- Carries one end of a drive pin along a straight slot, and keeps the pin from coming out.
- The slot is 5.05 mm wide in a 2 mm aluminium plate. Another part passes 2 mm beyond the plate's outer face, so the roller must end flush with that face.
- Pin journal: 1.97 mm, hardened and ground stainless steel.
- Under the plate, 0.45 mm below its inner face, turns a second roller on the same journal. The pin's shoulder lies behind that one.
- Load: up to 41 N sideways, and about 40 N when it stops against the slot's end.
- Travel: 18 mm, at up to 42 mm/s, back and forth. Clean, dry room, no regular oiling.
- 18 a year.

A ball bearing with a 2 mm bore, 5 mm outside and a flange would be costly and delicate for such slow travel. A plain roller is enough. The journal presses on about 1.97 × 1.95 mm of bore, so 41 N makes some 11 MPa. I turn it from nickel silver, a copper alloy that runs on hardened steel without seizing, and ream the bore to 2 mm.

The body is 5 mm across, 0.05 mm free in the slot, and 2.05 mm long. Below it is a flange 6.5 mm across, which overlaps the plate by 0.7 mm on each side. If the pin tries to leave, its shoulder pushes the inner roller against this flange, and the flange against the plate. It needs no clip or glue.

The flange is 0.35 mm thick, so 0.1 mm of play remains in the 0.45 mm space. A 0.3 mm chamfer at the free end leads the roller into the slot.

The model, in CadQuery:

```python
"""Guide roller."""

import cadquery as cq

PLATE_T = 2
ROLLER_D = 5
LEAD_IN = 0.3
EDGE_CHAMFER = 0.15
JOURNAL_D = 2
ROLLER_PLAY = 0.05
ROLLER_FLANGE_D = 6.5
ROLLER_FLANGE_T = 0.35
GUIDE_ROLLER_W = PLATE_T + ROLLER_PLAY

outside = ROLLER_D
bore = JOURNAL_D
length = GUIDE_ROLLER_W
lead = LEAD_IN
flange_d = ROLLER_FLANGE_D
flange_t = ROLLER_FLANGE_T

roller = cq.Workplane("XY").circle(outside / 2).extrude(length)
flange = cq.Workplane("XY").circle(flange_d / 2).extrude(-flange_t)

part = (
    roller.union(flange)
    .faces(">Z").edges().chamfer(lead)
    .faces("<Z").edges().chamfer(EDGE_CHAMFER)
    .faces(">Z").workplane(origin=(0, 0, 0)).hole(bore)
    .faces("<Z or >Z").edges(cq.selectors.RadiusNthSelector(0)).chamfer(EDGE_CHAMFER)
)

result = part
```
